- Joins a drone's landing skid to the tubes that meet it at right angles.
- Datum: the skid's axis.
- Skid: plain 20 mm tube, 1 mm wall, without holes. The joint must be movable along it during assembly, then hold.
- Branch: 18 mm tube, 1 mm wall, whose end stands 12 mm from the skid's axis. It has a 3.4 mm cross hole, 25 mm from that end, square to both tubes.
- On each skid two branches are legs that lean 22° from upright, and two are horizontal rods that carry the parcel. One design should serve all four.
- The closest joints are 61 mm apart along the skid.
- Hard landing: 210 N along a leg.
- Mud, rain and stones.
- 400 a year; no money for a mould.

One printed PA12 piece can hold both bores, and its form costs no tooling. Because it is round about the skid, it can be turned to any angle, so legs and rods share it.

The skid's bore is 20 mm, the tube's own size, with lead-ins. A 1.5 mm slit runs up through the branch, and the piece springs open as the tube goes in. With play the branch would close on its tube before the skid was gripped. Two M3 bolts, 16.5 mm either side of the branch's axis, draw the slit together through a 10 mm web.

The branch's bore is 18.3 mm and 35 mm deep. Its floor takes the leg's end: 210 N on 53 mm² of tube is 4 MPa. An M3 bolt through the tube's hole keeps it from pulling out.

The body is 42 mm long, which leaves 19 mm between the closest two. Its walls are about 3.4 mm. Grip along the skid still has to be tested.

CAD program (build123d, mm):

```python
"""Tee. Slit along its branch: two bolts draw it onto the skid (along y) and onto the leg or rod (along z)."""

import math
from build123d import *

CLEAR = {2: 2.4, 3: 3.4, 4: 4.5, 5: 5.5}
SEAT_CHAMFER = 0.5
SLIT_W = 1.5
SKID_D = 20
LEG_D = 18
PRINT_PLAY = 0.3
TEE_D, TEE_L, TEE_BRANCH_D, TEE_H, TEE_SEAT, TEE_WEB = 27, 42, 25, 47, 12, 10
TEE_PINCH, TEE_PIN_Z, TEE_PIN_SEAT = (16.5, 18), 37, 12
UP = (Align.CENTER, Align.CENTER, Align.MIN)
CUT = Mode.SUBTRACT


def polar(radius, degrees, centre=(0, 0)):
    return centre[0] + radius * math.cos(math.radians(degrees)), centre[1] + radius * math.sin(math.radians(degrees))


def half_section(points, plane=Plane.XZ):
    """The face that a round piece is revolved from: (radius, z), or (x, radius) on Plane.XY."""
    with BuildSketch(plane) as section:
        Polygon(*points, align=None)
    return section.sketch


def wrapped(circles):
    """The outline that a band takes round circles (x, y, radius), listed anticlockwise; radius 0 is a corner."""
    spans = []
    for (x0, y0, r0), (x1, y1, r1) in zip(circles, circles[1:] + circles[:1]):
        normal = math.degrees(math.atan2(y1 - y0, x1 - x0) - math.acos((r0 - r1) / math.hypot(x1 - x0, y1 - y0)))
        spans.append((polar(r0, normal, (x0, y0)), polar(r1, normal, (x1, y1)), normal))
    with BuildSketch() as outline:
        with BuildLine():
            for (x, y, r), before, span in zip(circles, spans[-1:] + spans, spans):
                if r:
                    ThreePointArc(before[1], polar(r, before[2] + (span[2] - before[2]) % 360 / 2, (x, y)), span[0])
                Line(span[0], span[1])
        make_face()
    return outline.sketch


ALONG_Y = Rot(-90, 0, 0)


def clamp_bore(tube, length):
    """The bore of a slit nylon clamp, along z. It has the tube's own size, and its lead-ins spring it open as the tube goes in."""
    mouth = tube / 2 + SEAT_CHAMFER
    end = [(tube / 2, length / 2 - SEAT_CHAMFER), (mouth, length / 2), (mouth, length), (0, length)]
    with BuildPart() as bore:
        revolve(half_section([*[(r, -z) for r, z in reversed(end)], *end]), Axis.Z)
    return bore.part


seat = (LEG_D + PRINT_PLAY) / 2
with BuildPart() as tee:
    Cylinder(TEE_D / 2, TEE_L, rotation=(90, 0, 0))
    Cylinder(TEE_BRANCH_D / 2, TEE_H, align=UP)
    chamfer(tee.edges().group_by(Axis.Z)[-1], 1)
    y, z = TEE_PINCH
    extrude(Plane.YZ * wrapped([(y, z, 4.4), (0, TEE_H - 22, 10), (-y, z, 4.4), (-y, 5, 4.4), (y, 5, 4.4)]), TEE_WEB / 2, both=True)
    add(ALONG_Y * clamp_bore(SKID_D, TEE_L), mode=CUT)
    revolve(half_section([(0, TEE_SEAT), (seat, TEE_SEAT), (seat, TEE_H - 0.6), (seat + 0.6, TEE_H), (0, TEE_H)]), Axis.Z, mode=CUT)
    Box(SLIT_W, TEE_L, TEE_H, align=UP, mode=CUT)
    with Locations((0, y, z), (0, -y, z), (0, 0, TEE_PIN_Z)):
        Cylinder(CLEAR[3] / 2, TEE_D, rotation=(0, 90, 0), mode=CUT)
    with Locations((TEE_PIN_SEAT + 1, 0, TEE_PIN_Z), (-TEE_PIN_SEAT - 1, 0, TEE_PIN_Z)):
        Cylinder(4, 2, rotation=(0, 90, 0), mode=CUT)

result = tee.part
```
